An air cylinder swings the pallet claws of a robot's gripper. Its rear eye needs a fixed support at the end of a beam.

- Beam: 40 mm wide, flat on top but for an 8 mm T-slot along its middle, with two 8 mm screws rising through it on its centre line, 17 and 41 mm from its end. Nuts 13 mm across flats go on top.
- Eye: a swivel ball 16 mm wide, on an M12 screw parallel to the beam. The ball's centre is 33 mm above the beam's top and 8 mm beyond its end.
- The cylinder works across the beam, within about 13° of level. Beside the eye, a hexagon 19 mm across flats begins 18.75 mm from the ball's centre, and the cylinder's 54 mm square body 25 mm from it. Both reach in past the beam's end.
- Force: 750 N, push or pull, many times a shift.
- Supply: 600 a year, two for each gripper.

A horizontal face and a vertical one, at right angles, are all that this support needs. Stock aluminium angle, 50.8 x 50.8 x 6.35 mm, has both. A 32 mm length is sawn off, drilled three times and anodised. It stays inside the beam's 40 mm width, and clears the hexagon beside the eye by just under 1 mm at 13°, so it must not be longer.

The upright's outer face is flush with the beam's end, so the 16 mm ball lies directly against it. One 12.2 mm hole, 33 mm up, takes the M12 screw. Two 8.4 mm holes in the foot match the beam's screws. The nearer nut clears the upright by about 3 mm. The angle must be ordered with a square inner corner, as the 6.35 mm radius of structural angle would reach under that nut.

The cylinder pushes along the upright's 32 mm width, where it is stiff. At its foot, 27 mm below the screw, bending gives 750 × 27 / (6.35 × 32² / 6) = 19 MPa. The ball's offset of 11 mm from the wall's middle adds about 22 MPa of twist. Both are low for a load that reverses often.

The part in FreeCAD (millimetres):

```python
"""Cylinder bracket. x runs inward from the beam's end, y up from the beam's top, and z across the beam from its centre line."""

import FreeCAD as App
import Part
from FreeCAD import Vector

X = Vector(1, 0, 0)
Y = Vector(0, 1, 0)


def cutter(at, along, d, depth):
    """What a machined feature takes away."""
    return Part.makeCylinder(d / 2, depth, at, along)


def machined(blank, cuts):
    return blank.cut([cutter(*cut) for cut in cuts])


ADAPTER = (250, 220, 18)
BEAM_X = 105
BEAM_TOP = -ADAPTER[2]
CYLINDER_PIVOT = (BEAM_X, 15)
ANGLE, ANGLE_WALL, ANGLE_LENGTH = 50.8, 6.35, 32


def section_bar(face, length):
    """A length of profile, centred on z = 0."""
    return face.translated(Vector(0, 0, -length / 2)).extrude(Vector(0, 0, length))


CYLINDER_SCREWS = (17, 41)
CYLINDER_BRACKET_HOLES = [
    (Vector(0, CYLINDER_PIVOT[1] - BEAM_TOP, 0), X, 12.2, ANGLE_WALL + 1),
    *[(Vector(x, 0, 0), Y, 8.4, ANGLE_WALL + 1) for x in CYLINDER_SCREWS],
]

points = [(0, 0), (ANGLE, 0), (ANGLE, ANGLE_WALL), (ANGLE_WALL, ANGLE_WALL), (ANGLE_WALL, ANGLE), (0, ANGLE), (0, 0)]
section = Part.Face(Part.makePolygon([Vector(x, y, 0) for x, y in points]))

result = machined(section_bar(section, ANGLE_LENGTH), CYLINDER_BRACKET_HOLES)
Part.show(result)
```
